A therapy robot's cart needs a floor that carries everything above it and keeps the cart from tipping. Sizes are from the cart's middle; x points right, y rearward.

- Mass: at least 42 kg, as low as possible. The underside lies 145 mm above the floor.
- Four casters with M12 stems, 18 mm of thread, at (±171, −178) and (±192, 164).
- A column on four M8 bolts at (±74, −64) and (±74, 79), put in from below.
- A filter unit on two M4 screws from below at (±50, 110.5).
- Skirt blocks under the plate, on M5 screws at (±18, −228) and (±18, 209).
- Supplies and brackets stand on top on M4 screws.
- The plate's earth wire has an M4 screw of its own on top at (−168, 112), on a spot left bare of paint.
- A plastic skirt surrounds it, about 455 × 479 mm inside at the hem, with rounded corners. Cooling air enters between the two.
- Hands meet its edge during service. 300 a year.

Ballast and chassis are one piece here: a single S235 plate, cut to outline and then drilled and tapped. Within the skirt the outline gives about 188,000 mm², so 42 kg asks for 28.5 mm of steel. The next common plate is 30 mm and gives 44 kg.

The outline is 444 × 461 mm, with tapered ends and R30 corners that follow the skirt and leave an air gap all round. Its rear corners reach out far enough to put 18 mm between the caster threads' centres and the edge.

At 30 mm the plate takes the stems' whole 18 mm of thread without nuts. The M4 and M5 threads are blind, 10 mm deep; the column and filter bolts pass through clearance holes. Both edges of the outline are chamfered 1 mm for hands.

CAD program (FreeCAD, mm):

```python
"""Base plate. It is drawn with z = 0 at its underside, which stands BASE_Z above the floor."""

import math
import FreeCAD as App
import Part
from FreeCAD import Vector

BLOCK_SCREW_X = 18
FRONT_HEM_Y = -228
REAR_HEM_Y = 209
BASE_Z, BASE_T, BASE_CHAMFER = 145, 30, 1
BASE_OUTLINE = [(100, -241), (186, -196), (222, -90), (222, 30), (209, 180), (140, 220)]  # right half
CASTERS = [(-171, -178, 6), (171, -178, -52), (-192, 164, 20), (192, 164, 160)]  # x, y, the way each trails
COLUMN_BOLTS = [(x, y) for x in (-74, 74) for y in (-64, 79)]
SHELF_Z = 320
SHELF_T = 2
TRAY_Y = (-208, -98)
TRAY_X = 136
TRAY_Z = 232
TRAY_FOOT = 24
FILTER_Y = 105
FILTER_FEET = (50, 5.5)
INLET_X = -128
INLET_Y = 196
INLET_FOOT = 58
UNITS = {"Arm supply": ((230, 120, 41), (0, -158, BASE_Z + BASE_T), 0), "Auxiliary supply": ((140, 97, 30), (-152, -8, BASE_Z + BASE_T), 90),
         "Computer": ((140, 105, 40), (152, -8, BASE_Z + BASE_T), 90), "Arm controller": ((216, 104, 45), (0, -153, TRAY_Z), 0),
         "Back-up supply": ((84, 60, 72), (131, 132, BASE_Z + BASE_T), 0),
         "Mains terminal": ((56, 30, 40), (-66, -104, SHELF_Z + SHELF_T), 90), "Safety relay": ((56, 23, 70), (-36, -104, SHELF_Z + SHELF_T), 90),
         "Contactor-1": ((56, 36, 62), (-3, -104, SHELF_Z + SHELF_T), 90), "Contactor-2": ((56, 36, 62), (36, -104, SHELF_Z + SHELF_T), 90),
         "Arm breaker": ((56, 18, 60), (66, -104, SHELF_Z + SHELF_T), 90)}
UNIT_EAR = 7
EARTH_AT = (-168, 112)
PITCH = {2: 0.4, 3: 0.5, 4: 0.7, 5: 0.8, 6: 1, 8: 1.25, 12: 1.75}
TAP_DRILL = {3: 2.5, 4: 3.3, 5: 4.2, 6: 5, 8: 6.8, 12: 10.2}
CLEARANCE = {3: 3.4, 4: 4.5, 5: 5.5, 6: 6.6, 8: 9}
UP, DOWN = Vector(0, 0, 1), Vector(0, 0, -1)


def polar(r, angle, z=0):
    return Vector(r * math.cos(math.radians(angle)), r * math.sin(math.radians(angle)), z)


def through_face(points, z, way=DOWN):
    return [(Vector(x, y, z), way) for x, y in points]


def tapped(places, size, depth, through=False):
    """A coarse thread of that depth, or two pitches more if it goes through, drilled three pitches deeper."""
    run_out = 2 * PITCH[size] + 0.2 if through else 0
    return places, TAP_DRILL[size], round(depth + run_out + 3 * PITCH[size], 1), size, round(depth + run_out, 1)


def drill(part, patterns):
    """Cuts hole patterns (places, d, depth, tap, tap_depth) into the part."""
    for places, d, depth, tap, tap_depth in patterns:
        part = part.cut([Part.makeCylinder(d / 2, depth, at, way) for at, way in places])
        if tap:
            part = part.cut([Part.makeCylinder(tap / 2, tap_depth, at, way) for at, way in places])
    return part


def mirrored(half):
    return [*half, *[(-p[0], *p[1:]) for p in half[::-1]]]


TRAY_SCREWS = [(side * (TRAY_X + TRAY_FOOT / 2 + 2), y) for side in (-1, 1) for y in (TRAY_Y[0] + 58, TRAY_Y[1] - 12)]
INLET_SCREWS = [(INLET_X + step, INLET_Y - INLET_FOOT + 9) for step in (-12, 12)]
FILTER_SCREWS = [(side * FILTER_FEET[0], FILTER_Y + FILTER_FEET[1]) for side in (-1, 1)]
HEM_SCREWS = [(side * BLOCK_SCREW_X, y) for y in (FRONT_HEM_Y, REAR_HEM_Y) for side in (-1, 1)]


def unit_screws(*names):
    screws = []
    for size, at, turn in map(UNITS.get, names):
        for side in (-1, 1):
            screw = Vector(*at) + polar(side * (size[0] / 2 + UNIT_EAR), turn)
            screws.append((screw.x, screw.y))
    return screws


def base_plate_blank():
    points = [Vector(x, y, 0) for x, y in mirrored(BASE_OUTLINE)]
    plate = Part.Face(Part.makePolygon(points + points[:1])).extrude(UP * BASE_T)
    corners = [e for e in plate.Edges if abs(e.CenterOfMass.z - BASE_T / 2) < 0.01]
    return plate.makeFillet(30, corners)  # cooling air comes in by the gap round it


def base_plate_holes():
    small = unit_screws("Arm supply", "Auxiliary supply", "Computer", "Back-up supply") + TRAY_SCREWS + INLET_SCREWS + [EARTH_AT]
    return [tapped(through_face([c[:2] for c in CASTERS], BASE_T), 12, BASE_T, True), tapped(through_face(small, BASE_T), 4, 10), tapped(through_face(HEM_SCREWS, 0, UP), 5, 10),
            (through_face(COLUMN_BOLTS, BASE_T), CLEARANCE[8], BASE_T + 3, 0, 0), (through_face(FILTER_SCREWS, BASE_T), CLEARANCE[4], BASE_T + 2, 0, 0)]


blank = base_plate_blank()
holes = base_plate_holes()

rims = [e for e in blank.Edges if abs(e.CenterOfMass.z - BASE_T / 2) > BASE_T / 2 - 0.01]
part = blank.makeChamfer(BASE_CHAMFER, rims)

result = drill(part, holes)
Part.show(result)
```
